- Job: to tie the two long side frames of a test cabinet together and keep them parallel. The same part serves at floor, table and roof level.
- Neighbours: 45 mm square posts and rails with 10 mm slots, whose facing sides are 660 mm apart. At each end, one M12 bolt on the member's axis has its head in the neighbour's slot and reaches 28 mm in from the bolt's shoulder.
- Sheets, shelves and floor plates are fixed along it with nuts for 10 mm slots, from any side.
- Load: up to 200 N of equipment at mid-span. It should sag less than 0.5 mm.
- Dry factory hall.
- 130 a year.

Thirteen places in each cabinet take one identical part, so it carries no holes of its own that would tie it to one place. It is a 660 mm length of slotted 45 mm profile in 6063-T6, the same bar size as its neighbours, so faces come flush and sheets lie flat across the joints.

The saw cut sets the distance between the side frames, so length and squareness of the ends are what matter. Both ends are tapped M12, 30 mm deep, in the profile's core, which is already the right drill size. No bracket then stands in the way of a panel in the corner.

With a second moment of area of about 148,000 mm⁴, 200 N at the middle bend it by 200 × 660³ / (48 × 70,000 × 148,000) = 0.12 mm. The four slots take nuts anywhere, so a shelf can move without new drilling.

The part in build123d (millimetres):

```python
"""Cross member."""

from functools import cache
from build123d import *

X, Y, Z = Vector(1, 0, 0), Vector(0, 1, 0), Vector(0, 0, 1)
SIDES = (-1, 1)  # near and far
LOW = (Align.CENTER, Align.CENTER, Align.MIN)


def at(point, z=Z, x=None):
    """A place: its origin, and the ways that its z and x point."""
    return Plane(origin=point, x_dir=x or (Y if abs(z.X) > 0.9 else X), z_dir=z).location


def grid(dx, dy, x=0, y=0):
    return [(x + i * dx / 2, y + j * dy / 2) for i in SIDES for j in SIDES]


P, CORNER = 45, 3
H = P / 2
SLOT, LIP, SLOT_WIDE, SLOT_DEEP, SLOT_FLOOR = 10.2, 4.5, 20.4, 14, 13.2
CORE, HOLLOW, HOLLOW_WALL = 10.2, 8, 2
BOLT, BOLT_TAP, KEY_HOLE = 12, 30, 8  # central bolts, and the holes that their key passes
WIDTH = 750
INNER = WIDTH - 2 * P


def boss(d, height, points=((0, 0, 0),), way=Z, mode=Mode.ADD):
    """Round bosses that start at the points and run along way."""
    with Locations(*[at(Vector(*p), way) for p in points]):
        Cylinder(d / 2, height, align=LOW, mode=mode)


def bore(d, depth, points=((0, 0, 0),), way=Z):
    boss(d, depth, points, way, Mode.SUBTRACT)


SLOT_HALF = [(SLOT / 2, H), (SLOT / 2, H - LIP), (SLOT_WIDE / 2, H - LIP), (SLOT_WIDE / 2, H - SLOT_DEEP + (SLOT_WIDE - SLOT_FLOOR) / 2), (SLOT_FLOOR / 2, H - SLOT_DEEP)]
SLOT_OUTLINE = [(-x, y) for x, y in SLOT_HALF] + SLOT_HALF[::-1]


@cache
def profile_section():
    with BuildSketch() as section:
        RectangleRounded(P, P, CORNER)
        with PolarLocations(0, 4):
            Polygon(*SLOT_OUTLINE, align=None, mode=Mode.SUBTRACT)
        with Locations(*grid(P - 2 * HOLLOW_WALL - HOLLOW, P - 2 * HOLLOW_WALL - HOLLOW)):
            Rectangle(HOLLOW, HOLLOW, mode=Mode.SUBTRACT)
        Circle(CORE / 2, mode=Mode.SUBTRACT)
    return section.sketch


def profile_bar(start, end, taps, keys_x=(), keys_y=()):
    """A length of profile along z, tapped at its start (1 tap) or at both ends (2), with key holes across it along x and y."""
    with BuildPart() as bar:
        extrude(profile_section(), end - start)
        for z, way in ((0, Z), (end - start, -Z))[:taps]:
            bore(BOLT, BOLT_TAP, [(0, 0, z)], way)
        if keys_x:
            bore(KEY_HOLE, P, [(-H, 0, z - start) for z in keys_x], X)
        if keys_y:
            bore(KEY_HOLE, P, [(0, -H, z - start) for z in keys_y], Y)
    return bar.part


@cache
def make_cross_member():
    return profile_bar(0, INNER, 2)


result = make_cross_member()
```
